Four of these hold up the roof of a drone's body above its main deck. At 1,000 aircraft a year that makes 4,000.

- The lower end stands on an M3 nut in the deck, from which a stud projects 4.5 mm.
- The roof's underside is 25.5 mm above that nut. An M3 screw comes down through the roof and reaches 6 mm below its underside.
- The roof carries a 720 g battery, doubled in a hard climb, shared by the four.
- On two of them a 4 mm power lead is tied against the side, to take pulls on the battery plug.
- A floating circuit board has its edge 6 mm from the axis.
- Outdoor use in dry weather; the part must be light.

Turned from 6061 aluminium, this is a round rod 5 mm in diameter and 25.5 mm long. Its radius of 2.5 mm leaves 3.5 mm to the floating board, and a round side gives the tied lead no corner to rub on.

Both ends are tapped M3 with 8.5 mm of full thread, more than the 4.5 mm stud and the 6 mm screw need, so either end can go down. The drillings are 11 mm deep and their points leave 2 mm of solid metal between them. A 1 mm wall remains round each thread. The battery's share is under 4 N a standoff, so tightening the screws loads it far more than flight does.

The ends have 0.3 mm chamfers. There are no flats for a spanner, so it is gripped by its round side when tightened.

The model, in FreeCAD:

```python
"""Short standoff."""

import math
import FreeCAD as App
import Part
from FreeCAD import Vector

CLAMP_T = 3
ARM_T = 5
STANDOFF_L = 35
SPACER_D = 5
CLINCH_H = 1.5
SHORT_STANDOFF_L = STANDOFF_L - ARM_T - CLAMP_T - CLINCH_H
SPACER_THREAD, SPACER_DRILLED, SPACER_EDGE = 8.5, 11, 0.3


def drill_point(diameter):
    return diameter / 2 / math.tan(math.radians(59))


def tapped_m3(tapped, drilled, origin, direction):
    """A blind hole, from its mouth at origin along direction."""
    thread = Part.makeCylinder(1.5, tapped, origin, direction)
    drill = Part.makeCylinder(1.25, drilled - tapped, origin + direction * tapped, direction)
    point = Part.makeCone(1.25, 0, drill_point(2.5), origin + direction * drilled, direction)
    return thread.multiFuse([drill, point]).removeSplitter()


length = SHORT_STANDOFF_L

rod = Part.makeCylinder(SPACER_D / 2, length)
rod = rod.makeChamfer(SPACER_EDGE, [e for e in rod.Edges if isinstance(e.Curve, Part.Circle)])
for origin, direction in (
    (Vector(0, 0, 0), Vector(0, 0, 1)),
    (Vector(0, 0, length), Vector(0, 0, -1)),
):
    rod = rod.cut(tapped_m3(SPACER_THREAD, SPACER_DRILLED, origin, direction))

result = rod.removeSplitter()
Part.show(result)
```
